- Carries two ball casters under a cross link of a small crawling robot, one ahead of the link's turning axis and one behind.
- Datum: that axis, mm.
- Casters: M5 stems with an 8 mm hexagon below and a nut above, at (0, -30) and (0, 30).
- Link: a flat underside with M2 screws at (±25, -6.8) and (0, -15). From x ±29 outward the link is 2 mm deeper.
- Up to 10 N upward on either caster.
- The robot is built for low mass.
- 20 a year.

All the faces are parallel, so a flat cross of 3 mm 6061-T6, laser-cut, does the job. One limb is an arc 6.5 wide through the three M2 holes. It ends at x ±28.25, just inside the deeper part of the link. The other is a straight arm 7.5 wide between the casters.

The caster at y 30 has the long lever, because all the screws lie at negative y. With 10 N at about 38 mm, the moment is some 385 N mm. Slots 3.2 wide take metal out of the arm's middle and leave two webs of 2.15 mm, which see about 60 MPa. The alloy takes several times that.

The ends widen to 9.2 round the 5.2 mm stem holes, to back the casters' hexagons. Inside corners have a radius of 2.5.

The part in FreeCAD (millimetres):

```python
"""Caster arm."""

import math

import FreeCAD as App
import Part
from FreeCAD import Vector

THICK = 3
M2_CLEAR = 2.2
POST_X, POST_Y, POST_MID = 25, -6.8, -15  # the link's M2 screws
LEG_POSTS = [(-POST_X, POST_Y), (0, POST_MID), (POST_X, POST_Y)]
CASTER_Y = 30
CASTER_STEM = 5
ARM_W, ARM_BOSS, ARM_WING, ARM_SLOT = 7.5, 9.2, 6.5, 3.2
ARM_SLOTS = [(-24, -19.5), (-10, 24)]


def plate(*curves):
    """A plate from the curves of its closed outline."""
    wire = Part.Wire([curve.toShape() for curve in curves])
    return Part.Face(wire).extrude(Vector(0, 0, THICK))


def round_ended(width, a, b, bulge):
    """A bar along y from a to b, with an arc of height bulge at each end."""
    x, low, high = width / 2, a + bulge, b - bulge
    return plate(
        Part.LineSegment(Vector(x, low, 0), Vector(x, high, 0)),
        Part.Arc(Vector(x, high, 0), Vector(0, b, 0), Vector(-x, high, 0)),
        Part.LineSegment(Vector(-x, high, 0), Vector(-x, low, 0)),
        Part.Arc(Vector(-x, low, 0), Vector(0, a, 0), Vector(x, low, 0)),
    )


def curved_slot(posts, width):
    """A slot along the arc through three posts, symmetric about the y axis."""
    left, mid, right = [Vector(x, y, 0) for x, y in posts]
    r = width / 2
    out = (right - Part.Circle(left, mid, right).Center).normalize()
    outer = right + out * r
    tip = right + Vector(-out.y, out.x, 0) * r
    inner = right - out * r
    outer_l, tip_l, inner_l = [Vector(-p.x, p.y, 0) for p in (outer, tip, inner)]
    return plate(
        Part.Arc(outer_l, mid - Vector(0, r, 0), outer),
        Part.Arc(outer, tip, inner),
        Part.Arc(inner, mid + Vector(0, r, 0), inner_l),
        Part.Arc(inner_l, tip_l, outer_l),
    )


def holes(places, d):
    """Cutters for round holes."""
    return [Part.makeCylinder(d / 2, THICK, Vector(x, y, 0)) for x, y in places]


wing = curved_slot(LEG_POSTS, ARM_WING)
boss_r = ARM_BOSS / 2
end = CASTER_Y + boss_r
bar = round_ended(ARM_W, -end, end, boss_r + math.sqrt(boss_r**2 - (ARM_W / 2) ** 2))
arm = bar.fuse(wing).removeSplitter()

# The corners at which the outline turns into its metal: all on the bar's sides
inside_corners = [
    e
    for e in arm.Edges
    if e.BoundBox.ZLength > THICK / 2 and abs(abs(e.CenterOfMass.x) - ARM_W / 2) < 1e-4
]
arm = arm.makeFillet(2.5, inside_corners)

cutters = [round_ended(ARM_SLOT, a, b, ARM_SLOT / 2) for a, b in ARM_SLOTS]
cutters += holes([(0, -CASTER_Y), (0, CASTER_Y)], CASTER_STEM + 0.2)
cutters += holes(LEG_POSTS, M2_CLEAR)

result = arm.cut(cutters)
Part.show(result)
```
